A screwed plug in the sole of a strapping tool must keep its setting through knocks and vibration, yet be freed with a simple tool. The plug is 14 mm in diameter and has slots 3 mm wide across its underside, reaching from 0.5 to 2.9 mm above the sole. The body has a matching 3 mm slot, 3.5 mm deep, which ends in two upright holes of 2 mm diameter, 19 mm apart and 7.9 mm deep from the sole. Design the piece that lies in these slots and stops the plug from turning. It must hold itself in and stay above the sole, which rests on the customer's goods. Yearly need: 3,000.

A staple of 1.2 mm spring steel wire does this without a further fastener. Its back lies across the plug's slot, and its legs go up the two holes. The back's axis sits 1.5 mm above the sole, so 0.9 mm of air remains under the wire.

To hold itself in, each leg leans inward by 12°. At the tip its inner side would stand about 0.36 mm inside the hole's wall, so the legs are spread as they go in and then pinch the metal between the holes. The straight legs are 3.5 mm long and end about 0.4 mm short of the holes' ends. The bends have a 2 mm radius on the centre line, gentle enough for hard wire.

It is bent from straight wire, stress relieved so that it keeps its pinch, and phosphated against rust.

The model, in FreeCAD:

```python
"""Lock wire. z = 0 is the axis of its back, 1.5 mm above the sole; the legs point up."""

import math

import FreeCAD as App
import Part
from FreeCAD import Vector

LOCK_WIRE = 1.2
LOCK_SPAN = 19
LOCK_LEG = 3.5
LOCK_BEND_R = 2
LOCK_LEAN = 12


def polar(radius, angle):
    a = math.radians(angle)
    return Vector(radius * math.cos(a), 0, radius * math.sin(a))


half = LOCK_SPAN / 2 - LOCK_BEND_R
knee = Vector(half, 0, LOCK_BEND_R) + polar(LOCK_BEND_R, LOCK_LEAN)
leg = polar(LOCK_LEG, 90 + LOCK_LEAN)
tip = knee + leg


def lock_path():
    """A staple whose legs lean in, so that their tips pinch the base between its two holes."""
    bend = Vector(half, 0, LOCK_BEND_R) + polar(LOCK_BEND_R, (LOCK_LEAN - 90) / 2)
    left_tip, left_knee, left_bend = [Vector(-p.x, 0, p.z) for p in (tip, knee, bend)]
    left_end, right_end = Vector(-half, 0, 0), Vector(half, 0, 0)
    curves = [
        Part.LineSegment(left_tip, left_knee),
        Part.Arc(left_knee, left_bend, left_end),
        Part.LineSegment(left_end, right_end),
        Part.Arc(right_end, bend, knee),
        Part.LineSegment(knee, tip),
    ]
    return Part.Wire([c.toShape() for c in curves])


path = lock_path()
profile = Part.Circle(Vector(-tip.x, 0, tip.z), Vector(leg.x, 0, -leg.z), LOCK_WIRE / 2)
wire = path.makePipeShell([Part.Wire(profile.toShape())], True, False)

result = wire
Part.show(result)
```
